A swinging frame moves the blades of a three-pole switch. Design the support for its right-hand pivot, standing on a 2 mm steel pan.

The pivot axis is level, 79 mm above the pan. The pin's 14 mm shoulder seats on your part's right face; its M8 stud passes through and takes a lock nut behind. A 10 mm lever turns on the pin, 3 to 13 mm right of that face.

Room, from the same face and axis:
- An insulating base 40 mm high begins 8.5 mm to the left.
- One of its screw ears begins 24 mm from the axis, lengthwise.
- A 14 mm rod swings over the top at a radius of 42 mm.

If a contact welds and the handle is pulled hard, the lever presses down with 1.2 kN and lengthwise with 0.4 kN. That is rare. Indoor use, 1,200 a year.

One pivot hole has to be held 79 mm above a sheet pan, so a bent angle is enough: 3 mm DC01, laser cut, folded once, spot welded to the pan and powder coated with it. It needs no die and no screws.

The foot points right, under the lever. To the left there are only 8.5 mm before the base, while the foot runs 28 mm from the back of the upright to leave a flat for the welding electrodes. The width of 44 mm puts each edge 22 mm from the axis, 2 mm short of the screw ear. The top ends 12 mm above the axis with its corners rounded to 8 mm, well inside the rod's sweep.

The hole is 8.2 mm for the stud.

The lever's load acts 9.5 mm from the middle of the sheet. Downward it gives 1,200 x 9.5 / (44 x 3² / 6) = 173 MPa, and the lengthwise pull adds 400 x 79 / (3 x 44² / 6) = 33 MPa. Together they can reach yield in soft sheet. I accept it because only a welded contact causes it.

The part in CadQuery (millimetres):

```python
"""Bail bracket. x = 0 is the back of the upright, 3 mm left of the brief's face; z = 0 is the pan's top, and the pivot axis is at y = 0, z = 79."""

import cadquery as cq

PLATE = 3
M8_CLEAR = 8.2
BACK = 50  # heights down to AXIS_Z count from 75 mm below the pan's top; only AXIS_Z - PAN shapes the part
PAN = BACK + 25
BASE_H = 40
DECK = PAN + BASE_H
AXIS_H = 39
AXIS_Z = DECK + AXIS_H

t = PLATE
height = AXIS_Z - PAN
width = 44
hole = M8_CLEAR
foot = 16 + 4 * t
top = height + 12

bracket = (
    cq.Workplane("XZ")
    .polyline([(0, 0), (foot, 0), (foot, t), (t, t), (t, top), (0, top)])
    .close()
    .extrude(width / 2, both=True)
    # bend, inside radius t
    .edges(cq.selectors.NearestToPointSelector((t, 0, t)))
    .fillet(t)
    .edges("|Y and <X and <Z")
    .fillet(2 * t)
    # top corners
    .edges("|X and >Z")
    .fillet(8)
)
bracket = bracket.cut(
    cq.Workplane("YZ", origin=(0, 0, height)).circle(hole / 2).extrude(2 * t, both=True)
)

result = bracket
```
